To change the wheel of a cut-off saw, the user reaches its bolt through a 128 mm opening in the side of the guard. Design the lid for that opening. It must open without loose parts, and it stays on the saw.

Datum: the wheel's axis and the guard's flat outer face; x to the rear, y up. The guard offers an M6 pivot screw at (83, 29) and an M6 wing screw with an 18 mm washer at (-78, -14). The guard itself ends below, along an edge from (-71, -27) through (-46, -17) to (40, -3). The bolt head, 16 mm across flats, stops 2 mm inside the datum face.

The user slackens the wing screw by hand and does not take it out. Sparks and grit strike the lid, and it should show which way the wheel turns: anticlockwise, seen from outside. 60,000 a year.

A lid that swings on one screw and hooks under the other needs no loose parts. The cover turns about a 6.2 mm hole. At the wing screw it has a 6.6 mm slot, curved about the pivot and open at the lower edge. Slackened by a turn or two, the screw lets the cover slip out and swing up.

It is drawn from 1.2 mm DC01 sheet, trimmed, pierced and painted, like any shallow pressing at this volume. Its 97 mm radius overlaps the opening by 33 mm all round the upper side, which keeps grit out without a seal.

A dome, 98 mm across at its foot and 17 mm high, stiffens the thin sheet. Below the guard's edge the cover is cut away, except for the dome's flat top, which carries on to a 40 mm radius and so still hides the bolt. An arrow pressed 0.5 mm proud shows the wheel's direction and cannot wear off like a label.

The part in CadQuery (millimetres):

```python
"""Centre cover."""

import math
import cadquery as cq

GUARD_T = 1.2
PIVOT_HOLE = 6.2
COVER_R, DOME_R, DOME_H, COVER_PIVOT, COVER_LATCH = 97, 49, 17, (83, 29), (-78, -14)


def polar(r, angle, about=(0, 0)):
    return (about[0] + r * math.cos(math.radians(angle)), about[1] + r * math.sin(math.radians(angle)))


def heading_to(start, end):
    return math.degrees(math.atan2(end[1] - start[1], end[0] - start[0]))


def outline(*corners):
    """A polygon through (x, y) or (x, y, corner radius)."""
    points = [c[:2] for c in corners]
    sketch = cq.Sketch().polygon(points + points[:1])
    for corner in corners:
        if len(corner) > 2:
            nearest = cq.selectors.NearestToPointSelector((*corner[:2], 0))
            sketch = sketch.reset().vertices(nearest).fillet(corner[2])
    return sketch.reset()


def dish(inset):
    """The solid under the pressed profile, or under a sheet of that thickness."""
    top, flat = DOME_H + GUARD_T - inset, GUARD_T - inset
    shift = inset * math.tan(math.atan2(DOME_H, 7) / 2)  # keeps the sloping wall at the sheet's thickness
    profile = outline(
        (0, -10),
        (0, top),
        (DOME_R - 7 - shift, top, 3 - inset),
        (DOME_R - shift, flat, 2 + inset),
        (COVER_R + 15, flat),
        (COVER_R + 15, -10),
    )
    return cq.Workplane("XZ").placeSketch(profile).revolve(360, (0, 0, 0), (0, 1, 0))


def centre_cover_form(inset):
    arrow = outline(polar(76, 158), polar(82, 160), polar(68, 177), polar(60, 156), polar(65, 157), (*polar(67, 143), 55), polar(65, 129), polar(76, 131), (*polar(78, 144), 65))
    # the way that the wheel turns
    raised = cq.Workplane("XY", origin=(0, 0, GUARD_T - inset)).placeSketch(arrow).extrude(0.5)
    return dish(inset).union(raised)


below = outline((-100, -37), (-71, -27, 20), (-30, -26), (44, -8), (62, -6, 4), (78, -12, 3), (104, 16), (104, -100), (-100, -100))
blank = (
    cq.Workplane("XY")
    .circle(COVER_R)
    .extrude(2 * DOME_H)
    .cut(cq.Workplane("XY").placeSketch(below).extrude(2 * DOME_H))
    .union(cq.Workplane("XY").circle(DOME_R - 9).extrude(2 * DOME_H))
)

pivot = cq.Workplane("XY").moveTo(*COVER_PIVOT).circle(PIVOT_HOLE / 2).extrude(2 * DOME_H)

# slips under the wing screw
swing = math.dist(COVER_PIVOT, COVER_LATCH)
start = heading_to(COVER_PIVOT, COVER_LATCH)
outer, inner = swing + 6.6 / 2, swing - 6.6 / 2
slot = (
    cq.Workplane("XY")
    .moveTo(*polar(outer, start, COVER_PIVOT))
    .threePointArc(polar(outer, start + 4, COVER_PIVOT), polar(outer, start + 8, COVER_PIVOT))
    .threePointArc(
        polar(6.6 / 2, start + 98, polar(swing, start + 8, COVER_PIVOT)),
        polar(inner, start + 8, COVER_PIVOT),
    )
    .threePointArc(polar(inner, start + 4, COVER_PIVOT), polar(inner, start, COVER_PIVOT))
    .threePointArc(
        polar(6.6 / 2, start - 90, COVER_LATCH),
        polar(outer, start, COVER_PIVOT),
    )
    .close()
    .extrude(2 * DOME_H)
)

notch = (
    cq.Workplane("XY")
    .box(5, 18, 2 * DOME_H, centered=(True, True, False))
    .edges("|Z")
    .fillet(2)
    .rotate((0, 0, 0), (0, 0, 1), 156)
    .translate((*polar(COVER_R, 156), 0))
)

cover = (
    centre_cover_form(0)
    .cut(centre_cover_form(GUARD_T))
    .intersect(blank)
    .cut(pivot)
    .cut(slot)
    .cut(notch)
)

result = cover
```
